A name badge closes a shallow recess at the top of the keypad's plastic face on a prosthetic ankle. The recess is 0.7 mm deep and 11 mm high. It is 14.6 mm wide at its straight foot and 15.8 mm near its arched top, with corners of 2.5 mm radius. Its floor is not flat: it follows a barrel about 42 mm in radius round an upright axis. The badge carries no load but the rub of a trouser leg, and must go in without trimming. We fit 1,000 a year.

A flat plate would rock on the barrel-shaped floor, so the badge is moulded with a curved back and a curved front. PC-ABS matches the movement of a plastic surround with temperature, and the moulding needs no bending.

It is just under 1 mm thick. In the 0.7 mm recess it stands 0.3 mm proud, with 0.02 mm left for the adhesive that holds it.

The outline follows the recess about 0.5 mm inside it. That gap takes the stub left where the gate is cut off, so nobody has to trim the edge to make it fit. The sides have 1° of draft.

The part in build123d (millimetres):

```python
"""Badge."""

from functools import cache
from math import radians, tan
from build123d import *

BELLY_Y = 12  # the front is turned about an upright axis here: rows are (radius, z)
BELLY = [(37, -16), (36.1, 12), (37, 34), (39.7, 52), (41.6, 70), (41.3, 85), (39.8, 98)]
SHOULDER = [(37.6, 106), (33.8, 110), (27, 112.7), (14, 114.2)]
SHIELD_HALF = 14
SHIELD_SIDE_R = 93
SHIELD_TOP = 101.5
SHIELD_TOP_R = 40
KEYPAD_FLOOR = -21
BEZEL_PROUD = 2.2
BADGE_INSET, BADGE_FOOT, BADGE_R, BADGE_DEPTH = 5.7, 84.8, 2.5, 0.7
BADGE_SEAT = BEZEL_PROUD - BADGE_DEPTH + 0.02
KEY_BOARD_T = 1
GATE_ROOM = 0.4  # the gap beside a moulding where its gate was cut off


def across(y):
    """The plane across the foot at y: sketch x is x, sketch y is z, and it faces the toe."""
    return Plane.XZ.offset(-y)


def drafted(outline, plane, length, draft, inset=0.0):
    """A solid over outline(inset), which narrows by draft degrees along the plane's normal."""
    return Solid.make_loft([plane * outline(inset).face().outer_wire(),
                            plane.offset(length) * outline(inset + abs(length) * tan(radians(draft))).face().outer_wire()], ruled=True)


@cache
def belly(proud=0.0):
    """The turned body that gives the frame its front and shoulders; proud of it lie the keypad's faces."""
    rows = [(r + proud, z) for r, z in BELLY] + [(r + proud, z + proud) for r, z in SHOULDER]
    with BuildPart() as body:
        with BuildSketch(Plane.YZ):
            with BuildLine():
                Spline(*[(BELLY_Y + r, z) for r, z in rows])
                Polyline((BELLY_Y + rows[-1][0], rows[-1][1]), (BELLY_Y, rows[-1][1]), (BELLY_Y, rows[0][1]), (BELLY_Y + rows[0][0], rows[0][1]))
            make_face()
        revolve(axis=Axis((0, BELLY_Y, 0), (0, 0, 1)))
    return body.part


def badge(inset=0.0):
    with BuildSketch() as outline:
        with Locations((0, SHIELD_TOP - SHIELD_TOP_R)):
            Circle(SHIELD_TOP_R - BADGE_INSET - inset)
        for side in (-1, 1):
            with Locations(Location((side * (SHIELD_HALF - SHIELD_SIDE_R), BADGE_FOOT + 10), 90)):
                Circle(SHIELD_SIDE_R - BADGE_INSET - 0.4 - inset, mode=Mode.INTERSECT)
        with Locations((0, BADGE_FOOT + inset)):
            Rectangle(40, 30, align=(Align.CENTER, Align.MIN), mode=Mode.INTERSECT)
        fillet(outline.vertices(), BADGE_R - inset)
    return outline.sketch


def capped(outline, plane, draft, inset, proud, length=14):
    """A drafted prism that ends on the frame's front, or proud of it."""
    return (drafted(outline, plane, length, draft, inset) & belly(proud)).solid()


KEY_BOARD_TOP = KEYPAD_FLOOR - KEY_BOARD_T


def badge_outside():
    return capped(badge, across(KEY_BOARD_TOP - 2), 1, GATE_ROOM, BEZEL_PROUD + 0.3)


outside, seat = badge_outside(), belly(BADGE_SEAT)
with BuildPart() as plate:
    add(outside)
    add(seat, mode=Mode.SUBTRACT)

result = plate.part
```
